Pulled out by a ring, this piece locks a pair of kitchen tongs shut; pushed in, it frees them. Heights are above the hinge pin.

- Slides on the 3.0 mm pin, captive, and clicks at both ends of its travel with no more than 20 N.
- Runs in guides 1.1 mm wide, from 12 mm below the pin to 2 mm above, on both sides, starting about 6.4 mm from centre.
- Locked: the arms' tails bear on it 11 mm up, 16.55 mm apart, with 31 N each.
- Unlocked: the tails close in to about 11 mm apart, 13 mm up.
- Carries a soft ring, 25.5 mm outside with a 12 mm hole, centred 37.25 mm up when locked. Pushed in, the ring must clear tail corners 16 mm up and 6.3 mm from centre.
- Dishwasher.
- 300,000 a year.

The two widths between the tails set the outline: parallel sides 16.55 mm apart for locking, then a taper of 16.5° a side that fits between the open tails. The travel is 9.5 mm, which leaves the ring about 0.5 mm clear of them.

The click comes from the plate itself. Slits 1.5 mm wide free two prongs beside the slot. Its waist is 2.6 mm at the locked seat and 2.1 mm at the open one, so the 3 mm pin must push the prongs apart. The worst bending is about 650 MPa, so the plate is hard stainless 301, 0.8 mm thick. Solid stops close the slot at each end, and the frame outside the prongs runs in the guides.

It is flat, so it can be pierced and blanked from strip, then tumbled to smooth the sliding edges. An eye with a 16 mm hole anchors the ring.

The model, in CadQuery:

```python
"""Lock plate."""

from math import cos, radians, sin, tan
import cadquery as cq

overall, pivot_z = 270.0, 220.0
sheet = 0.8
back = 10.7  # pivot to the outside of the web
web = back - sheet
rivet_d, pivot_hole = 3.0, 3.1
pivot_play = (pivot_hole - rivet_d) / 2  # the spring pushes each arm outward by so much
bead_w = 1.2
bead_h = 1.0
bead_z = 10.0
locked = 3.5  # degrees from each arm to the centre line
plate_t = 0.8
plate_taper = 16.5  # degrees a side
lock_land = web + pivot_play - bead_h - 0.01  # from the rivet to where the plate meets a bead's crest
plate_half = lock_land * cos(radians(locked)) - (bead_z + bead_w / 2) * sin(radians(locked))
shoulder_z, shoulder_r = 12.5, 5.0  # where the taper begins
plate_foot, plate_r, stroke = 14.0, 2.0, 9.5
seat = rivet_d / 2 + 0.05  # from the rivet's centre to the stop at each end of the stroke
waists, nose_r = (2.6, 2.1), 0.5  # between the prongs, at the locked seat and at the open one
tongue_w, slit = 1.8, 1.5  # the lower stop, and the cuts beside a prong
prong_root, prong_w = -10.5, 1.5
prong_x = tongue_w / 2 + slit
slits = [(prong_x + prong_w + slit / 2, stroke + seat - slit / 4), (prong_x - slit / 2, -slit / 2)]  # outer and inner: x, z of the upper end
ring_d = 25.5
ring_z = overall - pivot_z - ring_d / 2
eye_d, eye_hole = 21.5, 16.0


def rounded_polygon(corners):
    """A plate through corners (x, z, radius)."""
    body = cq.Workplane("XZ").polyline([c[:2] for c in corners]).close().extrude(plate_t / 2, both=True)
    for x, z, radius in corners:
        if radius:
            body = body.edges(cq.selectors.NearestToPointSelector((x, 0, z))).fillet(radius)
    return body


def plate_outline():
    """Parallel sides, shoulders, taper and eye."""
    neck_z = ring_z - eye_hole / 2
    neck = plate_half - (neck_z - shoulder_z) * tan(radians(plate_taper))
    side = [(plate_half, -plate_foot, plate_r), (plate_half, shoulder_z, shoulder_r), (neck, neck_z, 0)]
    eye = cq.Workplane("XZ").center(0, ring_z).circle(eye_d / 2).extrude(plate_t / 2, both=True)
    junction = cq.selectors.BoxSelector(
        (-plate_half, -plate_t, ring_z - eye_d / 2), (plate_half, plate_t, neck_z)
    )
    return (
        rounded_polygon(side + [(-x, z, r) for x, z, r in side[::-1]])
        .union(eye)
        .edges("|Y")
        .edges(junction)
        .fillet(plate_r / 2)
    )


def plate_slot():
    """The rivet's slot: a solid stop at each end, and a waist whose 45 degree ramps seat the rivet at either."""
    ramp = rivet_d / 2 * 2**0.5  # from the rivet's centre to where a ramp crosses the centre line
    (low, high), top = (w / 2 for w in waists), stroke + seat
    outer, inner, r = slits[0][0], prong_x - slit / 4, slit / 4
    side = [(outer, top, r), (outer, top - slit, r), (ramp + seat - slit, top - slit, nose_r), (high, stroke - ramp + high, nose_r),
            (low, ramp - low, nose_r), (inner, ramp - inner, r), (inner, -seat, r)]
    return rounded_polygon(side + [(-x, z, r) for x, z, r in side[::-1]])


def make_lock_plate():
    plate = plate_outline().cut(plate_slot())
    # Four slits free the slot's two flanks as springy prongs
    for x, z in slits:
        plate = plate.cut(
            cq.Workplane("XZ")
            .pushPoints([(side * x, (z + prong_root) / 2) for side in (-1, 1)])
            .slot2D(z - prong_root + slit, slit, 90)
            .extrude(plate_t, both=True)
        )
    eye = cq.Workplane("XZ").center(0, ring_z).circle(eye_hole / 2).extrude(plate_t, both=True)
    return plate.cut(eye)


result = make_lock_plate()
```
